For a small classroom robot, 200 a year, design the strap that holds down a 45 g lithium pack when a pupil turns the robot over. It sits on two 8 mm bosses, 75 mm apart, with M3 threads; the pack's top lies 2 mm below the boss tops, and a soft pad of 50 x 10 x 3 mm goes between pack and strap. A deck passes 4.4 mm above the boss tops, so neither the strap nor its screw heads, 2.4 mm high, may reach it.

The pack weighs only 0.44 N upside down, so the steady push of the squeezed pad is the main load, and stiffness over the 75 mm span matters more than strength. The 4.4 mm of height sets the section: 4 mm thick, leaving 0.4 mm under the deck, and 10 mm wide to match the pad.

The screw heads would not fit on top. They sink into 6.2 mm counterbores, 2.4 mm deep, and finish level with the bar. That leaves 1.6 mm of plastic under each head, right over the boss, where it is squeezed rather than bent.

The ends are rounded about the screws. The bar is printed flat in PETG, so that it bends along its layers and not across them. Resting on the bosses, it squeezes the pad from 3 to 2 mm whatever the screws' torque, so tightening them cannot crush the soft pack.

The model, in CadQuery:

```python
"""Battery bar. Holds the pack in its cradle through a foam pad"""

import cadquery as cq

M3_CLEAR, HEAD_CLEAR, HEAD_HIGH = 3.4, 6.2, 2.4
BAR_T = 4
BAR_SCREW_X = 37.5

result = (
    cq.Workplane("XY")
    .slot2D(2 * BAR_SCREW_X + 10, 10)
    .extrude(BAR_T)
    .faces(">Z")
    .workplane(origin=(0, 0, BAR_T))
    .pushPoints([(-BAR_SCREW_X, 0), (BAR_SCREW_X, 0)])
    .cboreHole(M3_CLEAR, HEAD_CLEAR, HEAD_HIGH)
)
```
